Every screen on our monitor arm needs an adapter between its own mounting holes and the arm's turning hub. The datum is the screen's back, z = 0, at the centre of the hole pattern.

The screen has M4 threads at the corners of a 75 or a 100 mm square, sometimes in a recess only 123 mm square. The M4 screws have 8 mm heads.

In front, a nylon hub with a 65 mm flange turns about the centre on a rivet with a 5 mm tenon. The rivet's rear head, 7.5 mm across and 1.5 mm high, must not touch the screen. Two lugs that steady the hub sit on press-in standoffs, which need 4.2 mm holes 36.8 mm from the centre, 33 degrees each side of straight down.

The load is an 8 kg screen, and at times 100 N on its edge, 200 mm above the centre. It is visible from behind. 100,000 a year.

Both hole patterns lie on the same diagonals, 53 and 70.7 mm from the centre, so four diagonal legs with one long slot each serve both. The slots are 5.5 mm wide, which an 8 mm screw head still covers. Over the legs the plate measures 118 mm square and fits the recess.

Leaning gives 20 N m, or 100 N at each screw of the wide pattern. Near the slot's inner end, 17.7 mm further in, a leg has 17 − 5.5 = 11.5 mm of width: 1770 N mm / 7.7 mm³ = 230 MPa. Steel S355, 2 mm thick, carries that without heat treatment.

The middle is embossed 3.5 mm forward, with a flat 54 mm across for the hub. This keeps the rivet's head clear of the screen and stiffens the disc. The disc is 89 mm across, so the standoffs' holes lie in flat metal outside the embossing. The plate is embossed, blanked and pierced, then tumbled and powder coated.

CAD program (FreeCAD, mm):

```python
"""VESA plate."""

import FreeCAD as App
import Part
from FreeCAD import Vector
from math import cos, hypot, radians, sin, sqrt

PLAY = 0.1
plate_t, plate_d, leg_w, slot_w, vesa, emboss_d, emboss_h = 2, 89, 17, 5.5, (75, 100), 54, 3.5
lug_angle = 33
lug_screw_r = 36.8
standoff_d = 4.2
tenon_d = 5
lug_places = [a - 90 for a in (-lug_angle, lug_angle)]

ORIGIN = Vector(0, 0, 0)
Z = Vector(0, 0, 1)


def polar(r, angle):
    return Vector(r * cos(radians(angle)), r * sin(radians(angle)), 0)


def slot(length, width):
    """Round-ended bar along X, as thick as the plate."""
    r = width / 2
    x = length / 2 - r
    outline = [
        Part.LineSegment(Vector(-x, -r, 0), Vector(x, -r, 0)),
        Part.Arc(Vector(x, -r, 0), Vector(x + r, 0, 0), Vector(x, r, 0)),
        Part.LineSegment(Vector(x, r, 0), Vector(-x, r, 0)),
        Part.Arc(Vector(-x, r, 0), Vector(-x - r, 0, 0), Vector(-x, -r, 0)),
    ]
    wire = Part.Wire([curve.toShape() for curve in outline])
    return Part.Face(wire).extrude(Z * plate_t)


def plate():
    """The slots take VESA MIS-D 75 and 100."""
    near, far = (size / sqrt(2) for size in vesa)
    # turned so that the seam of the disc falls inside a leg
    disc = Part.makeCylinder(plate_d / 2, plate_t).rotated(ORIGIN, Z, 45)
    leg = slot(2 * far + 1.5 + leg_w, leg_w)
    body = disc.multiFuse([leg.rotated(ORIGIN, Z, angle) for angle in (45, -45)]).removeSplitter()

    def in_corner(edge):
        c = edge.CenterOfMass
        return abs(hypot(c.x, c.y) - plate_d / 2) < 0.01

    body = body.makeFillet(10, [edge for edge in body.Edges if in_corner(edge)])
    screw_slot = slot(far - near + slot_w, slot_w).translated(Vector((near + far) / 2, 0, 0))
    return body.cut([screw_slot.rotated(ORIGIN, Z, angle) for angle in (45, 135, 225, 315)])


boss = Part.makeCone(emboss_d / 2 + emboss_h, emboss_d / 2, emboss_h)
holes = [Part.makeCylinder(tenon_d / 2 + PLAY, plate_t + emboss_h)]
for a in lug_places:
    holes.append(Part.makeCylinder(standoff_d / 2, plate_t + emboss_h, polar(lug_screw_r, a)))

result = plate().fuse(boss.translated(Z * plate_t))
result = result.cut(boss)  # makes room for the rivet's head
result = result.cut(holes).removeSplitter()

Part.show(result)
```
